We need the fan that cools our alternator. It sits on the rotor's shaft, draws air along the windings and throws it out sideways through the open housing. The alternator loses 5.5 kW; let the air warm by 30 K.

The datum is the shaft's shoulder, which locates the fan. Toward the engine the seat is 60.06 in diameter, with a key 18 wide that needs 4.4 of depth in the bore. The drive hub's end comes 45 from the shoulder. Toward the windings, a fixed ring with a throat of 260 begins at 25. The rotor can float 2 mm along its axis.

The coupling's bolts, on a circle of 333.4 and 18.5 across their heads, are pushed in past the fan's rim after it is fitted.

It turns at 1,500 rpm, in air up to 80 K warmer than the workshop. We make 400 alternators a year.

The heat asks for 5.5 / (1.2 x 1.0 x 30) = 0.15 m³/s. Eleven straight radial blades on a disc give it an outlet of about 0.05 m², so the air leaves at 3 m/s. The flow is still to be tested.

The disc is 304 in diameter, which lets the coupling bolts' heads pass with 5 to spare. The blades end 6 short of the fixed ring, more than the rotor's float.

Sand casting in A356 suits 400 a year, because one pattern forms disc, hub and blades. The blades taper from 7 to 4 thick so that the pattern draws out.

The hub is 45 long and fills the seat from shoulder to drive hub. Its 60 mm bore is shrunk on with 0.06. At 80 K warmer, aluminium outgrows steel by 60 x 0.000011 x 80 = 0.05, so the broached keyway has to carry the drive. The finished fan is balanced.

The model, in CadQuery:

```python
"""Rotor fan. Draws air through the alternator and throws it out of the open housing.

The shaft's shoulder is at z = 75 (FAN_END); z points from the engine toward the windings.
"""

from math import radians, tan
import cadquery as cq

ADAPTOR_L = 114
ADAPTOR_FLANGE = 14
CAST_DRAFT = tan(radians(2))
HUB_END = 30
ROTOR_FAN_D, FAN_DISC, FAN_END, FAN_BLADES = 304, 7, 75, 11
HUB_SEAT = 60
KEYS = {HUB_SEAT: (18, 4.4)}


def turned(*profile):
    """Revolves a profile of (radius, place along the axis)."""
    return cq.Workplane("XZ").polyline(profile).close().revolve(360, (0, 0, 0), (0, 1, 0))


def keyway(seat, start, end):
    """In a bore, toward +x."""
    wide, deep = KEYS[seat]
    return cq.Workplane("XY", origin=(0, 0, start)).box(seat / 2 + deep, wide, end - start, centered=(False, True, False))


def keyed_bore(start, end):
    r = HUB_SEAT / 2
    bore = turned((0, start), (r + 1, start), (r, start + 1), (r, end - 1), (r + 1, end), (0, end))
    return bore.union(keyway(HUB_SEAT, start, end))


def blade_section(u0, u1, thick, z):
    section = cq.Sketch().rect(u1 - u0, thick).vertices().fillet(1.5)
    return section.moved(cq.Location(cq.Vector((u0 + u1) / 2, 0, z)))


def fan_casting(stock):
    """Disc, hub and radial blades; the hub has stock on its end."""
    rim, back, end = ROTOR_FAN_D / 2, HUB_END + FAN_DISC, FAN_END + stock
    fan = turned(
        (0, HUB_END),
        (rim, HUB_END),
        (rim - CAST_DRAFT * FAN_DISC, back),
        (46, back),
        (46 - CAST_DRAFT * (end - back), end),
        (0, end),
    )
    fan = fan.edges(cq.selectors.RadiusNthSelector(1)).fillet(8)

    blade = (
        cq.Workplane("XY")
        .placeSketch(
            blade_section(92, rim - 5, 7, back),
            blade_section(104, rim - 7, 4, ADAPTOR_L - ADAPTOR_FLANGE - 6),
        )
        .loft(ruled=True)
    )
    for i in range(FAN_BLADES):
        fan = fan.union(blade.rotate((0, 0, 0), (0, 0, 1), i * 360 / FAN_BLADES))

    # blade roots
    return fan.edges().filter(lambda e: e.Length() < 60 and abs(e.Center().z - back) < 0.01).fillet(3)


result = fan_casting(0).cut(keyed_bore(HUB_END, FAN_END))
```
